People lift the whole dust bin of a robot vacuum by this cover, against its latches and weight, about 7 N in all. Measure from its centre, with z 0 at the machine's top surface. It lies flush in a recess of 87.6 × 138.6 mm, 2 mm deep, with 14.3 mm corners. Two finger dishes in the machine's top, 26 mm across, 5.2 mm deep and centred at x ±40, let fingers under its long edges. The bay below is 82 × 133 mm, with a bevel round its mouth, 0.9 mm wide and 1.5 mm deep, and the cover has to centre the bin in it. Through each short side of the bay comes a sprung latch, 3.6 mm wide and centred at x −9, which reaches in to y ±65.1 between z −11.6 and −6.6. The tub's rim is 79 × 130 mm outside and 1.4 mm thick, at z −3.4, with a foam seal above it, 2 mm thick, 3 mm wide and flush with its outside. The tub has a lug on each short side, 3.8 mm wide, that reaches y ±65.9 with its underside at z −13. A filter cloth 1 mm thick has its top at z −4.5 and must be kept down. It covers x −37.7 to 7.1 and y ±63.2. Owners will put the cover on either way round. The quantity is 30,000 a year.

"Either way round" settles the shape: everything underneath is symmetrical. It is one ABS injection moulding, with a plate 2 mm thick and 87 × 138 mm, which leaves 0.3 mm all round.

A skirt reaches down to z −8 with 0.2 mm of play in the bay, and an 18° lead-in finds the opening. It stops short of the hooks and the latches, with a gap of 25 mm on each short side.

The hooks are tongues 8 mm wide, with an eye that drops over each lug. They hold the seal squeezed from 2 to 1.4 mm and carry the 7 N lift between them. Snapping on bends each by 0.7 mm over 11 mm. At 1.2 mm thick the strain is 1.5 × 1.2 × 0.7 / 11² = 1 %, which ABS takes repeatedly if the root is rounded. A sharp corner would multiply the strain there and crack in use, so each hook meets the plate in a 0.5 mm radius. To clear it, the seal's designer is asked to cut the seal's outer edge back by 0.5 mm, over a length of 10 mm beside each hook; that still leaves foam on 0.9 mm of the rim. On the outer side the radius reaches y ±66.8, which the bevel of the bay's mouth clears. Two slides form the eyes.

Five ribs end at z −4.8 and press the cloth to 0.7 mm. They run nearly the whole length, so they meet it whichever way the lid goes on.

The model, in CadQuery:

```python
"""Bin lid. It fits either way round. Its centre is at x -12.5 here, and the machine's top surface at z 32."""

import math

import cadquery as cq

SIDES = (1, -1)
DRAFT = 0.6
SKIRT_DRAFT = HOOK_DRAFT = 0.5
WALL = 2
ROOT_R = 0.5  # where the hooks meet the plate
TOP = 32
CEILING = TOP - WALL
LID_X = -12.5
LID_LENGTH = 87
LID_WIDTH = 138
LID_R = 14
BAY_INSET = 2.5
TUB_INSET = 4
FILTER_SEAT = 25
FRAME_THICK = 1.5
CLOTH_THICK = 1
FILTER_BARS = [26 * k for k in range(-2, 3)]
SKIRT_PLAY = 0.2
SKIRT_FOOT = 24
SKIRT_GAP = 25
LID_CHAMFER = 0.4
HOOK_WIDTH = 8
HOOK_THICK = 1
HOOK_FACE = 65.2
HOOK_TIP = 17
HOOK_CATCH = 19
HOOK_EYE = (4.4, 2.8)
FOAM_WEB = 3


def level(z):
    """A workplane at this height, centred on the lid."""
    return cq.Workplane("XY", origin=(LID_X, 0, z))


def lid(z, inset=0):
    """The outline of the lid at this height, ready to extrude."""
    outline = (
        cq.Sketch()
        .rect(LID_LENGTH - 2 * inset, LID_WIDTH - 2 * inset)
        .vertices()
        .fillet(LID_R - inset)
    )
    return level(z).placeSketch(outline)


def spread(height, draft):
    """What a drafted piece gains in length and width over its height."""
    return 2 * height * math.tan(math.radians(draft))


cloth, outer, knee = FILTER_SEAT + FRAME_THICK + 0.7 * CLOTH_THICK, BAY_INSET + SKIRT_PLAY, SKIRT_FOOT + 1.6

plate = (
    lid(CEILING).extrude(WALL)
    .faces(">Z").edges().fillet(0.5)
    .faces("<Z").edges().chamfer(LID_CHAMFER)
)

# skirt with its lead-in, ribs that press the filter on its seat, and two hooks that hold the seal squeezed
skirt_height = CEILING - SKIRT_FOOT
lead_in = lid(knee).extrude(SKIRT_FOOT - knee).cut(lid(knee, outer).extrude(SKIRT_FOOT - knee, taper=18))
skirt = (
    lid(CEILING, outer).extrude(-skirt_height, taper=SKIRT_DRAFT)
    .cut(lid(CEILING, TUB_INSET - 0.15).extrude(-skirt_height, taper=-SKIRT_DRAFT))
    .cut(level(CEILING).rect(SKIRT_GAP, LID_WIDTH).extrude(-skirt_height, taper=-SKIRT_DRAFT))
    .cut(lead_in)
)

rib_height = CEILING - cloth
rib_spread = spread(rib_height, DRAFT)
ribs = (
    level(CEILING)
    .pushPoints([(0, y) for y in FILTER_BARS])
    .rect(LID_LENGTH - 2 * (TUB_INSET + FOAM_WEB + 1) + rib_spread, 1 + rib_spread)
    .extrude(-rib_height, taper=DRAFT)
)

result = plate.union(skirt).union(ribs)

hook_height = CEILING - HOOK_TIP
hook_spread = spread(hook_height, HOOK_DRAFT)
for s in SIDES:
    hook = (
        level(CEILING)
        .center(0, s * (HOOK_FACE + HOOK_THICK / 2))
        .rect(HOOK_WIDTH + hook_spread, HOOK_THICK + hook_spread)
        .extrude(-hook_height, taper=HOOK_DRAFT)
    )
    tip = (
        cq.Workplane("YZ", origin=(LID_X - (HOOK_WIDTH + 1) / 2, 0, 0))
        .polyline([
            (s * (HOOK_FACE - 0.2), HOOK_TIP),
            (s * (HOOK_FACE + 0.4), HOOK_TIP),
            (s * (HOOK_FACE - 0.2), HOOK_TIP + 1.2),
        ])
        .close()
        .extrude(HOOK_WIDTH + 1)
    )
    eye_start, eye_end = HOOK_FACE - 0.3, LID_WIDTH / 2
    eye = (
        level(HOOK_CATCH)
        .center(0, s * (eye_start + eye_end) / 2)
        .rect(HOOK_EYE[0], eye_end - eye_start)
        .extrude(HOOK_EYE[1])
    )
    result = result.union(hook.cut(tip).cut(eye))

# the hooks bend at their roots whenever the lid is snapped on or off; the seal needs a notch to clear the radius
right_root, left_root = [
    cq.selectors.BoxSelector(
        (LID_X - HOOK_WIDTH, s * (HOOK_FACE - 1), CEILING - 0.01),
        (LID_X + HOOK_WIDTH, s * (HOOK_FACE + 2), CEILING + 0.01),
    )
    for s in SIDES
]
result = result.edges(right_root + left_root).fillet(ROOT_R)
```
